This cover protects the camera and electronics of a 74.5 g quadcopter and holds its video antenna. Datum: midpoint between the motors, x aft, heights from the top of the 1.6 mm frame plate.

- Plate: front edge at x -33.1; behind it a 1.5 mm web, then a slot 2.2 mm long and 7.4 mm wide. At x 26 a countersunk 1.7 x 8 tapping screw comes up, its tip 6.5 mm high.
- Camera: pivots at x -15.3, height 4, from level to 15 degrees up. The 10 mm lens barrel's front is 17 mm ahead of the pivot and 5.2 mm above it. The boards' top reaches height 19.
- You stop the tilt: at 15 degrees the cradle's two flat tips lie at height 6.9, x -29.9 to -26.9, 8.6 to 10.6 mm from centre.
- Antenna: 30 mm long, 4.2 mm soft sleeve, pushed in from inside, pointing up and aft. Nothing above height 48.

Owners remove it often. 10,000 a year.

Frequent removal asks for few fasteners, so I use one screw. A hook at the nose curls down through the slot and under the web. It goes in with the tail raised about 40 degrees, and no push along the plate frees it. The tail post takes the screw.

ABS with a 1 mm wall keeps the shell light, and the flanks are open. Slides in the mould form the lens window and the hook.

The window is 10.6 mm wide and 16 mm high, because the lens rises as it tilts. Two pillars end at height 6.9, over the cradle's tips, and stop it at 15 degrees.

A hood on the crown grips the antenna sleeve in a 3.9 mm bore. Its mouth is 25.8 mm above the plate, with 24 mm of antenna beyond it. Upright, that would reach nearly 50 mm, over the limit. Leaning back to 31 degrees above level, it ends at about 39 mm.

The model, in CadQuery:

```python
"""Canopy. z is counted from the ground, so the frame plate's top, the brief's height 0, lies at z = 16.5 (DECK_Z)."""

import math
import cadquery as cq

SIDES = (-1, 1)
DRAFT, LEAST_DRAFT = 1, 0.7
SCREW_LENGTH = 8
PILOT_D = 1.35
BOSS_D = 3.6
TAIL_SCREW = (26, 0)  # frame to the canopy
FRAME_Z, FRAME_T = 14.9, 1.6
DECK_Z = FRAME_Z + FRAME_T
NOSE_X = -33.1
CANOPY_WALL, CANOPY_FULLNESS = 1, 2.5
CANOPY_ROWS = [(-36, 7.2, 31, 33.2), (-30, 9.9, 31, 36.5), (-24, 12, 30.2, 38.7), (-18, 13.2, 29.3, 39.7),
               (-12, 13.6, 28.8, 39.7), (-6, 13.4, 28.9, 39), (0, 12.8, 29, 37.7), (6, 11.9, 29, 36),
               (12, 10.8, 28.7, 34.2), (18, 9.5, 27.8, 32.2), (24, 8.1, 26.3, 30.2), (30, 6.4, 24.4, 27.9),
               (36, 4.6, 22.2, 25.3)]  # x, half width, its height, crown
BROW_Z, LIP_R = 33.3, 35
LIP_LINE = [(-48, BROW_Z), (-29, BROW_Z), (-14.5, 30.6), (14, 31.3), (46, 21.4)]
TAIL_X, TAIL_R, TAIL_W = 31, 5, 16
FACE_X, FACE_T, FACE_W, FACE_EDGE = NOSE_X, 1.8, (16.4, 17), 0.7
FACE_OUTER = [(FACE_X, DECK_Z), (-32.6, 25), (-31.3, 32), (-27.2, 40)]
FACE_INNER = [(FACE_X + FACE_T, DECK_Z), (-31, 25), (-30.1, 31.6), (-26, 39.4)]
LENS_WINDOW_W, LENS_WINDOW_Z = 10.6, (19, 35)
HOOK_W, HOOK_R, HOOK_T, HOOK_ARC = 5, 2.3, 1.25, 70  # curls round the frame's nose
RIDGE_W, RIDGE_H, RIDGE_X = 2.8, 0.7, (-28.5, 22)
PILLAR_AT, PILLAR_D, PILLAR_Z = (-28.5, 8.4), 2.2, 23.4
ANTENNA_AT, ANTENNA_RISE = (-2, 0, 42.3), 31  # the hood's mouth
HOOD_R, HOOD_L, HOOD_BASE_W, HOOD_DROP = 3.1, 14, 7.2, 6.6
ANTENNA_D = 4.2
ANTENNA_GRIP = 0.3


def mirrored(half):
    """A closed outline, anticlockwise, from its +y half listed toward +x."""
    return [(x, -y) for x, y in half] + half[::-1]


ANTENNA = cq.Plane(cq.Location(ANTENNA_AT, (0, 90 - ANTENNA_RISE, 0)))


def dome(inset=0.0):
    """The canopy's outer body, or the body that lies so far inside it."""
    sections = []
    for x, half, low, crown in CANOPY_ROWS:
        turns = [math.pi * k / 12 for k in range(13)]
        power = 2 / CANOPY_FULLNESS
        arch = [(x, (half - inset) * math.copysign(abs(math.cos(t)) ** power, math.cos(t)),
                 low + (crown - 1.06 * inset - low) * abs(math.sin(t)) ** power) for t in turns]
        if inset:
            arch = [(x, arch[0][1], low - 1), *arch[1:-1], (x, arch[-1][1], low - 1)]
        points = [cq.Vector(*p) for p in arch]
        sections.append(cq.Wire.assembleEdges([
            cq.Edge.makeSpline(points, parameters=list(range(13))),
            cq.Edge.makeLine(points[-1], points[0]),
        ]))
    return cq.Workplane(obj=cq.Solid.makeLoft(sections))


def across(line, corners, half_width=20):
    """A side profile, a curve closed by straight lines, drawn out to both sides."""
    profile = cq.Workplane("XZ", origin=(0, half_width, 0)).spline(line)
    for corner in corners:
        profile = profile.lineTo(*corner)
    return profile.close().extrude(2 * half_width)


def below_lip(half_width=20):
    return (
        cq.Workplane("XZ", origin=(0, half_width, 0))
        .polyline([(LIP_LINE[0][0], 0), (LIP_LINE[-1][0], 0), *LIP_LINE[::-1]])
        .close()
        .extrude(2 * half_width)
        .edges(cq.selectors.BoxSelector((-30, -1, 30), (15, 1, 34)))
        .fillet(LIP_R)
    )


def ahead_of(line):
    return across(line, [(-45, line[-1][1]), (-45, line[0][1])])


def crown_at(x):
    crown = cq.Edge.makeSpline([cq.Vector(row[0], 0, row[3]) for row in CANOPY_ROWS])
    return min(crown.positions([k / 600 for k in range(601)]), key=lambda p: abs(p.x - x)).z


def lens_window():
    low, high = LENS_WINDOW_Z
    return (
        cq.Workplane("YZ", origin=(FACE_X - 1, 0, 0))
        .center(0, (low + high) / 2)
        .slot2D(high - low, LENS_WINDOW_W, 90)
        .extrude(6, taper=DRAFT)
    )


def hood_room():
    """The hood's inside, open downward ahead of its mouth."""
    bore, (x, _, z) = (ANTENNA_D - ANTENNA_GRIP) / 2, ANTENNA_AT
    room = (
        cq.Workplane(ANTENNA)
        .moveTo(0, -bore)
        .lineTo(10, -bore - 0.2)
        .lineTo(10, bore + 0.2)
        .lineTo(0, bore)
        .threePointArc((-bore, 0), (0, -bore))
        .close()
        .extrude(-HOOD_L - 0.5)
    )
    ahead = (
        cq.Workplane("XZ", origin=(0, 2 * bore, 0))
        .polyline([(x, z), (x + 0.4, z - 20), (x + 10, z - 20), (x + 10, z)])
        .close()
        .extrude(4 * bore)
    )
    return room.cut(ahead)


def hook_point(radius, angle, along=0):
    """A point about the face's foot, moved on along the hook's curl."""
    a = math.radians(angle)
    return (FACE_X + radius * math.cos(a) + along * math.sin(a),
            DECK_Z + radius * math.sin(a) - along * math.cos(a))


canopy = dome().cut(ahead_of(FACE_OUTER)).faces("<X").edges(">Z").fillet(FACE_EDGE)

# Ridge along the crown, fading out at both ends
stations = [RIDGE_X[0] + (RIDGE_X[1] - RIDGE_X[0]) * k / 10 for k in range(11)]
heights = [-0.25, *[RIDGE_H] * 8, RIDGE_H / 2, -0.25]
canopy = canopy.union(across([(x, crown_at(x) + h) for x, h in zip(stations, heights)],
                             [(RIDGE_X[1], 29), (RIDGE_X[0], 33)], RIDGE_W / 2))

# Antenna hood
hood_outline = [(-HOOD_R - 0.2, -RIDGE_W / 2 - 0.2), (-1.2, -HOOD_R), (HOOD_DROP, -HOOD_BASE_W / 2),
                (HOOD_DROP, HOOD_BASE_W / 2), (-1.2, HOOD_R), (-HOOD_R - 0.2, RIDGE_W / 2 + 0.2)]
hood = cq.Sketch().polygon([*hood_outline, hood_outline[0]]).vertices("not >X").fillet(1.2)
canopy = canopy.union(cq.Workplane(ANTENNA).placeSketch(hood).extrude(-HOOD_L))

# Hollow, open at the flanks and rounded at the tail
canopy = canopy.cut(below_lip()).cut(dome(CANOPY_WALL).cut(ahead_of(FACE_INNER)))
plan = (
    cq.Workplane("XY")
    .polyline(mirrored([(-45, 16), (TAIL_X - 12, 16), (TAIL_X, TAIL_W / 2 - 4)]))
    .close()
    .extrude(50)
    .edges("|Z and >X")
    .fillet(TAIL_R)
)
canopy = canopy.intersect(plan)

# Face, hanging from the lip down to the frame
face = (
    cq.Workplane("YZ", origin=(FACE_X - 1, 0, 0))
    .polyline([(-FACE_W[0] / 2, DECK_Z), (FACE_W[0] / 2, DECK_Z),
               (FACE_W[1] / 2, BROW_Z + 0.15), (-FACE_W[1] / 2, BROW_Z + 0.15)])
    .close()
    .extrude(8)
    .cut(ahead_of(FACE_OUTER))
    .faces("<X")
    .edges("<Y")
    .fillet(FACE_EDGE)
    .intersect(ahead_of(FACE_INNER))
)
canopy = canopy.union(face)

# Pillars, which stop the camera cradle when it is tilted up
pillars = (
    cq.Workplane("XY", origin=(0, 0, PILLAR_Z))
    .pushPoints([(PILLAR_AT[0], side * PILLAR_AT[1]) for side in SIDES])
    .circle(PILLAR_D / 2)
    .extrude(BROW_Z + 2 - PILLAR_Z, taper=-DRAFT)
    .intersect(dome(CANOPY_WALL / 2).union(below_lip().translate((0, 0, 0.2))))
)
canopy = canopy.union(pillars)

# Sill behind the window's foot, which carries the hook
sill_l, sill_h = HOOK_R + HOOK_T - FACE_T / 2, LENS_WINDOW_Z[0] + 1 - DECK_Z
sill_draft = 2 * sill_h * math.tan(math.radians(DRAFT))
sill = (
    cq.Workplane("XY", origin=(FACE_X + FACE_T / 2 + sill_l / 2, 0, DECK_Z))
    .rect(sill_l, HOOK_W)
    .workplane(offset=sill_h)
    .rect(sill_l + sill_draft, HOOK_W + sill_draft)
    .loft(ruled=True)
)
canopy = canopy.union(sill).cut(lens_window())

# Hook: an arc about the face's foot, through the frame's slot; no push along the frame frees it.
hook = (
    cq.Workplane("XZ", origin=(0, HOOK_W / 2, 0))
    .moveTo(*hook_point(HOOK_R, 0))
    .threePointArc(hook_point(HOOK_R, -HOOK_ARC / 2), hook_point(HOOK_R, -HOOK_ARC))
    .threePointArc(hook_point(HOOK_R + HOOK_T / 2, -HOOK_ARC, HOOK_T / 2), hook_point(HOOK_R + HOOK_T, -HOOK_ARC))
    .threePointArc(hook_point(HOOK_R + HOOK_T, -HOOK_ARC / 2), hook_point(HOOK_R + HOOK_T, 0))
    .threePointArc(hook_point(HOOK_R + HOOK_T / 2, 0, -HOOK_T / 2), hook_point(HOOK_R, 0))
    .close()
    .extrude(HOOK_W)
)
canopy = canopy.union(hook)

# Tail post for the screw
post_top = (
    cq.Workplane("XY")
    .box(10, 10, 10, centered=(True, True, False))
    .rotate((0, 0, 0), (0, 1, 0), 20)
    .translate((TAIL_SCREW[0], 0, crown_at(TAIL_SCREW[0]) - 0.55))
)
post_foot = cq.Workplane("XY", origin=(*TAIL_SCREW, DECK_Z))
post = post_foot.circle(BOSS_D / 2 - 0.1).extrude(15, taper=-LEAST_DRAFT).cut(post_top)
pilot = (
    cq.Workplane("XY", origin=(*TAIL_SCREW, DECK_Z))
    .circle(PILOT_D / 2)
    .extrude(SCREW_LENGTH - FRAME_T + 1)
)
canopy = canopy.union(post).cut(pilot)

# Seat for the antenna: an arch over it and a lip under it at the mouth
seat = cq.Workplane(ANTENNA).circle((ANTENNA_D - ANTENNA_GRIP) / 2).extrude(-HOOD_L / 2)
canopy = canopy.cut(seat).cut(hood_room())

result = canopy
```
